Inside the soft thumb of a child's powered hand runs a rigid core, needed 300 times a year, that pinches with 25 N. It is carried by a steel shaft with a cone of 5° a side, tapering from 7.5 to 6.85 mm over 3.7 mm. Disc springs press its hub onto this cone with 330 N, and it must slip there, dry, at 2.65 N m, when 50 N force the tip open. From the shaft's axis, the tip lies 34 mm forward and 43 mm down, and the core must curve round the grasp to reach it. It moves in a 5.5 mm wide slot in the motors' cover. Silicone is moulded over its outer end, and a glove covers everything.

The path from shaft to tip curves in one plane only, so the core is a flat outline milled from 3.5 mm of 7075 plate, with 1 mm a side free in the slot.

Its depth follows the bending, from 8.4 mm below the hub to 4 mm at the tip. With 50 N square to the line from shaft to tip, the worst place is just below the hub: 50 × 43 / (3.5 × 8.4² / 6) = 52 MPa.

The hub is more highly stressed. Wedged on the cone by 330 N, its thinnest wall of 1.5 mm sees a hoop stress of up to about 160 MPa at the bore, which 7075 bears easily.

Bare aluminium would gall on the dry steel cone. The bore is therefore lapped to size, hard anodised, and lapped in on its own shaft. It is 6.8 mm at the springs' side, so the hub stands 0.3 mm proud of the cone and can sink as it wears.

The part in CadQuery (millimetres):

```python
"""Thumb."""

import math
import cadquery as cq

AXLE_X = 48.4
AXLE_Z = 4
THUMB_T = 3.5
CONE_ANGLE = 5
CONE = 6.8  # the bore where the springs bear
BONE = [(AXLE_X, AXLE_Z, 5.2), (50.5, -9, 4.2), (54.5, -23, 3.8), (63, -33, 3.3), (73, -38.3, 2.7), (82.5, -39, 2)]  # x, z, half height


def bone_outline():
    """An aluminium digit from the side: x toward the fingertips, y up, from the axle."""
    rows = [(cq.Vector(x - AXLE_X, z - AXLE_Z), half) for x, z, half in BONE]
    points = [at for at, _ in rows]
    knots = [0.0]
    for a, b in zip(points, points[1:]):
        knots.append(knots[-1] + (b - a).Length)
    line = cq.Edge.makeSpline(points, parameters=knots)
    ways = [line.tangentAt(knot, mode="parameter") for knot in knots]
    sides = [
        [at + way.cross(cq.Vector(0, 0, turn)) * half for (at, half), way in zip(rows, ways)]
        for turn in (1, -1)
    ]
    ends = [
        cq.Edge.makeThreePointArc(sides[0][k], rows[k][0] + ways[k] * (rows[k][1] * out), sides[1][k])
        for k, out in ((0, -1), (-1, 1))
    ]
    right, left = (cq.Edge.makeSpline(side, tangents=[ways[0], ways[-1]]) for side in sides)
    return cq.Wire.assembleEdges([right, ends[1], left, ends[0]])


thumb = cq.Workplane("XY").add(bone_outline()).toPending().extrude(THUMB_T / 2, both=True)

bore = cq.Solid.makeCone(
    CONE / 2,
    CONE / 2 + THUMB_T * math.tan(math.radians(CONE_ANGLE)),
    THUMB_T,
    pnt=cq.Vector(0, 0, -THUMB_T / 2),
)

result = thumb.cut(cq.Workplane(obj=bore))
```
